The hood over a drone's tail keeps spray, sun and fingers off the power connections, and comes off for service. Take as datum the midpoint between two upright M4 threads in the frame, ±78 mm apart from it, at the height of the rim of the tray below; the frame's top is 23 mm up there and slopes 12° down to the rear. The tray's rim reaches 123 mm aft and ±173 mm across, and two posts stand 84 mm aft at ±52 mm, 54 mm high; each is first turned into the cover by a 7 mm M4 thread on its top, and then held by an M4 screw from under the tray. Connections fill from 32 mm ahead to 78 aft, ±69 mm, 62 mm high; a battery drops in from above, its 84 mm wide head as far as 1 mm ahead and the rest of it, up to 236 mm wide, as far as 39 mm ahead, and the arm hinges, with their axes 23 mm ahead at ±200 mm, pass through both sides beyond ±128 mm, about 40 mm high. 1,000 a year.

It is a large thin shell that lives in the sun, so ASA, injection-moulded with a 2.2 mm wall. The sides are sloping facets, which draw from the mould and stiffen the shell.

The rim is flat and stands 0.3 mm clear of the tray's. At the front a cut-out 6 mm behind the battery head and 4 mm beside it lets the battery come straight up with the cover in place. Notches in both sides clear the hinges, open to the rim, so the cover lifts off without moving the arms.

Long screws from roof to frame would squeeze the shell. Instead two wells, 11 mm wide at the bottom, go down to the frame's sloping top, and short M4 screws hold a 3 mm floor there. Further aft two 10 mm bosses hang from the roof to the posts, cored 5 mm for melted-in M4 inserts, and keep the free end from lifting. A shallow trough on each side of the middle and a flute down each cheek complete the outside.

The model, in CadQuery:

```python
"""Tail cover. x points aft and z up; the brief's datum lies at (263, 0, 420.7)."""

import math
import cadquery as cq

DRAFT = 1
INSIDE_R = 1.2
SIDES = (-1, 1)  # left, right
FRAME_AT, FRAME_PITCH = (16, 0, 466), 12
BEAM_H = 60
COVER_WALL = 2.2
COVER_EDGE = 7
WELL_D = 11
WELL_FLOOR = 3
TAIL_TIE = (347, 52)
TAIL_TIE_L = 100
TIE_BOSS = 10
TAIL_SEAM, TAIL_FLOOR = 421, 373
TB, TC, TD, TE, TF = [(x, y, TAIL_SEAM) for x, y in ((386, 55), (372, 74), (342, 152), (318, 173), (190, 173))]
TAIL_STRIP = [(392, 400), (366, 485, 20), (200, 515), (200, 400)]
TAIL_TROUGH, TAIL_TROUGH_FACETS = [(170, 518), (400, 476), (400, 580), (170, 580)], [((340, 56, 487), (235, 56, 506), (340, 96, 500))]
TAIL_STRIP_FACETS = [(TB, TC, (365, 55, 490)), ((345, 50, 489), (236, 50, 508), (236, 64, 498))]
TAIL_CHEEK = [(382, 400), (352, 499), (180, 531), (180, 400)]
TAIL_CHEEK_FACETS = [(TC, TD, (352, 76, 485)), (TD, TE, (326, 152, 470)), (TE, TF, (315, 170, 468)), ((340, 100, 497), (235, 98, 517), (235, 160, 487)), ((322, 160, 470), (211, 160, 491), (211, 171, 478))]
TAIL_FRONT = [(150, -200), (205, -200), (207, -150), (236, -112), (236, -50), (268, -46), (268, 46), (236, 50), (236, 112), (207, 150), (205, 200), (150, 200)]
TAIL_FLUTE, TAIL_FLUTE_D = (218, 167, 450), 7  # down each cheek, behind its front edge
TAIL_NOTCH = [(180, 400), (180, 461), (240, 464, 10), (308, 470, 8), (318, 400)]
TAIL_WELL = (263, 78)


def corner_arc(before, corner, after):
    """For a corner (x, y, radius) of an outline: where its arc starts, its middle and its end."""
    here, radius = cq.Vector(*corner[:2]), corner[2]
    back = (cq.Vector(*before[:2]) - here).normalized()
    on = (cq.Vector(*after[:2]) - here).normalized()
    half = back.getAngle(on) / 2
    reach = radius / math.tan(half)
    middle = here + (back + on).normalized() * (radius / math.sin(half) - radius)
    return here + back * reach, middle, here + on * reach


def side_outline(points, y):
    """A side outline of corners (x, z) or (x, z, radius); the first corner is sharp."""
    outline = cq.Workplane("XZ", origin=(0, y, 0)).moveTo(*points[0])
    for before, corner, after in zip(points, points[1:], points[2:] + points[:1]):
        if len(corner) > 2:
            start, middle, end = corner_arc(before, corner, after)
            outline = outline.lineTo(start.x, start.y).threePointArc(middle, end)
        else:
            outline = outline.lineTo(*corner)
    return outline.close()


def above(plane):
    """All the space that matters on the upper side of a plane."""
    return cq.Workplane(plane).rect(1200, 1200).extrude(600)


def faceted(side, facets, inset, edge):
    """A side outline across the tail, cut by facets on both sides, with round edges; inset moves every face inward."""
    core = side_outline(side, 220).offset2D(-edge).extrude(440)
    inside = core.val().Center()
    for facet in facets:
        for hand in SIDES:
            a, b, c = (cq.Vector(x, hand * y, z) for x, y, z in facet)
            normal = (b - a).cross(c - a).normalized()
            normal = normal if normal.dot(a - inside) > 0 else -normal
            core = core.cut(above(cq.Plane(a - normal * edge, normal=normal)))
    shells = core.solids().val().shell([], edge - inset).Shells()
    outer = max(shells, key=lambda s: s.BoundingBox().DiagonalLength)
    return cq.Workplane(obj=cq.Solid.makeSolid(outer))


def well(at, seat, inset, depth=110):
    """What a screw well takes out of a skin: it opens upward; its floor is level inside, and lies on the plane seat outside."""
    z = height_on(seat, *at) + (-4 if inset else WELL_FLOOR)
    r = WELL_D / 2 + inset
    cone = (
        cq.Workplane(obj=cq.Solid.makeCone(r, r + depth * math.tan(math.radians(DRAFT)), depth))
        .rotate((0, 0, 0), (0, 0, 1), 90)
        .translate((at[0], at[1], z))
    )
    return cone.intersect(above(seat)) if inset else cone.faces("<Z").edges().fillet(INSIDE_R)


def height_on(plane, x, y):
    n, o = plane.zDir, plane.origin
    return o.z - (n.x * (x - o.x) + n.y * (y - o.y)) / n.z


BEAM_UP = cq.Vector(math.sin(math.radians(FRAME_PITCH)), 0, math.cos(math.radians(FRAME_PITCH)))
BEAM_TOP = cq.Plane(cq.Vector(*FRAME_AT) + BEAM_UP * (BEAM_H / 2), normal=BEAM_UP)


def cover_wells(at, seat, inset):
    left, right = [well(p, seat, inset) for p in pair(at)]
    return left.union(right)


def pair(at):
    return [(at[0], side * at[1]) for side in SIDES]


def tie_bosses(at, z, skin):
    """They hang from a cover's roof, cored for M4 inserts."""
    spots = cq.Workplane("XY", origin=(0, 0, z)).pushPoints(pair(at))
    cores = spots.circle(5 / 2).extrude(22)
    bosses = (
        cq.Workplane("XY", origin=(0, 0, z))
        .pushPoints(pair(at))
        .circle(TIE_BOSS / 2)
        .extrude(22, taper=-DRAFT)
    )
    return bosses.cut(cores).intersect(skin)


def cut_round_inside(skin, tool, inset):
    """The edges of the cut stay crisp on a cover's outside, and are round within."""
    body = skin.cut(tool)
    if not inset:
        return body
    old = cq.Compound.makeCompound(skin.edges().vals() + tool.edges().vals())
    new = [
        e
        for e in body.edges().vals()
        if cq.Vertex.makeVertex(*e.positionAt(0.4).toTuple()).distance(old) > 1e-3
    ]
    return body.newObject(new).fillet(INSIDE_R)


TAIL_TIE_TOP = TAIL_FLOOR + COVER_WALL + TAIL_TIE_L


def side_notches(points):
    return side_outline(points, -128).extrude(150).mirror("XZ", union=True)


def tail_skin(inset):
    skin = faceted(TAIL_CHEEK, TAIL_CHEEK_FACETS, inset, COVER_EDGE)
    skin = cut_round_inside(skin, faceted(TAIL_TROUGH, TAIL_TROUGH_FACETS, -inset, 6), inset)
    skin = skin.union(faceted(TAIL_STRIP, TAIL_STRIP_FACETS, inset, COVER_EDGE))
    skin = cut_round_inside(skin, cover_wells(TAIL_WELL, BEAM_TOP, inset), inset)
    flutes = (
        cq.Workplane("XY", origin=(0, 0, TAIL_FLUTE[2] - inset))
        .pushPoints(pair(TAIL_FLUTE))
        .circle(TAIL_FLUTE_D / 2 + inset)
        .extrude(60, taper=-2 * DRAFT)
    )
    return cut_round_inside(skin, flutes, inset)


def make_tail_cover():
    below_seam = cq.Workplane("XY", origin=(300, 0, TAIL_SEAM)).rect(500, 600).extrude(-100)
    front = (
        cq.Workplane("XY", origin=(0, 0, 380))
        .polyline(TAIL_FRONT)
        .close()
        .extrude(200)
        .edges("|Z")
        .fillet(4)
    )
    screw_holes = cq.Workplane("XY", origin=(0, 0, 430)).pushPoints(pair(TAIL_WELL)).circle(5 / 2).extrude(30)
    return (
        tail_skin(0)
        .cut(tail_skin(COVER_WALL))
        .cut(below_seam)
        .cut(front)
        .cut(side_notches(TAIL_NOTCH))
        .cut(screw_holes)
        .union(tie_bosses(TAIL_TIE, TAIL_TIE_TOP, tail_skin(COVER_WALL / 2)))
    )


result = make_tail_cover()
```
